- Passes the lift from a lead screw's nut to a carriage plate.
- Datum: screw axis; forward is away from the guide rail.
- Nut: barrel 22 mm across and 24 long. The flange beneath it has two M4 clearance holes, 15 mm to each side.
- Plate: its lower edge rests on the block, from 7 to 17 mm forward. M5 threads lie 29 mm to each side, 12 mm forward.
- Rail behind, which the block passes along its length: a trough 26 mm wide with its floor 14 mm back, ribs beside it up to 9 mm back, and 10 mm round tracks centred 37 mm to each side, 9 mm back.
- A 16 mm rubber stop hits the underside, 27 mm to one side and 9 mm forward.
- Load: 550 N up at peak.
- Dry, dusty air; 100 a year.

The nut sits so close to the rail that a rectangular block would hit the ribs. I taper the back to a nose 14 mm wide that runs in the trough. It clears the floor by 1.2 mm and the ribs' corners by 0.6 mm, and leaves 1.8 mm of wall behind the barrel.

The block is milled from 6061, 76 mm wide and 24 mm high like the barrel. The flange pushes on its underside, so the lift doesn't pull on the two M4 screws; these take the torque.

The push acts 7 mm behind the plate's edge: 550 × 0.007 = 3.9 N m. Two M5 screws 5 mm inside that edge resist it with 385 N each. They enter from below, and 5.5 mm counterbores sink their heads so that the rubber stop meets the block. It is anodised.

The model, in CadQuery:

```python
"""Nut block. y runs forward from the guide rail's back, so the screw axis stands at x = 0, y = 18; the underside lies on z = 0."""

import cadquery as cq

PITCH = {3: 0.5, 4: 0.7, 5: 0.8, 6: 1, 8: 1.25}
TAP_DRILL = {3: 2.5, 4: 3.3, 5: 4.2, 6: 5, 8: 6.8}
CLEAR = {3: 3.4, 4: 4.5, 5: 5.5, 6: 6.6, 8: 9}
SINK_D, SINK = 9.5, 5.5  # counterbore for an M5 cap screw
LEAD_IN = 0.4
SLIDER_H = 25
SCREW_H = 18
LIFT_PLATE = (104, 250, 10)
NUT_D = 22
NUT_SCREWS = 30
NUT_THREAD = 12
NUT_BLOCK_H = 24
NUT_BLOCK_SCREW_W = 29
NUT_BLOCK = [(7, 5.2), (38, 28.5), (38, 39)]  # half of its outline


def tap(body, d, depth, points):
    """Blind threads, drilled three pitches deeper."""
    return (
        body.pushPoints(points)
        .circle(d / 2)
        .cutBlind(depth)
        .pushPoints(points)
        .circle(TAP_DRILL[d] / 2)
        .cutBlind(depth + 3 * PITCH[d])
    )


def seat(body, d, point):
    """Fitting bores with a lead-in."""
    return (
        body.pushPoints([point])
        .circle(d / 2)
        .cutThruAll()
        .faces("<Z")
        .edges("%CIRCLE")
        .chamfer(LEAD_IN)
    )


NUT_HOLES = [(i * NUT_SCREWS / 2, SCREW_H) for i in (-1, 1)]
NUT_BLOCK_SCREWS = [(i * NUT_BLOCK_SCREW_W, SLIDER_H + LIFT_PLATE[2] / 2) for i in (-1, 1)]

block = (
    cq.Workplane("XY")
    .polyline(NUT_BLOCK + [(-x, y) for x, y in NUT_BLOCK[::-1]])
    .close()
    .extrude(NUT_BLOCK_H)
)
block = seat(block, NUT_D, (0, SCREW_H))
block = (
    block.pushPoints(NUT_BLOCK_SCREWS)
    .circle(CLEAR[5] / 2)
    .cutThruAll()
    .pushPoints(NUT_BLOCK_SCREWS)
    .circle(SINK_D / 2)
    .cutBlind(SINK)
)
block = tap(block, 4, NUT_THREAD, NUT_HOLES)

result = block
```
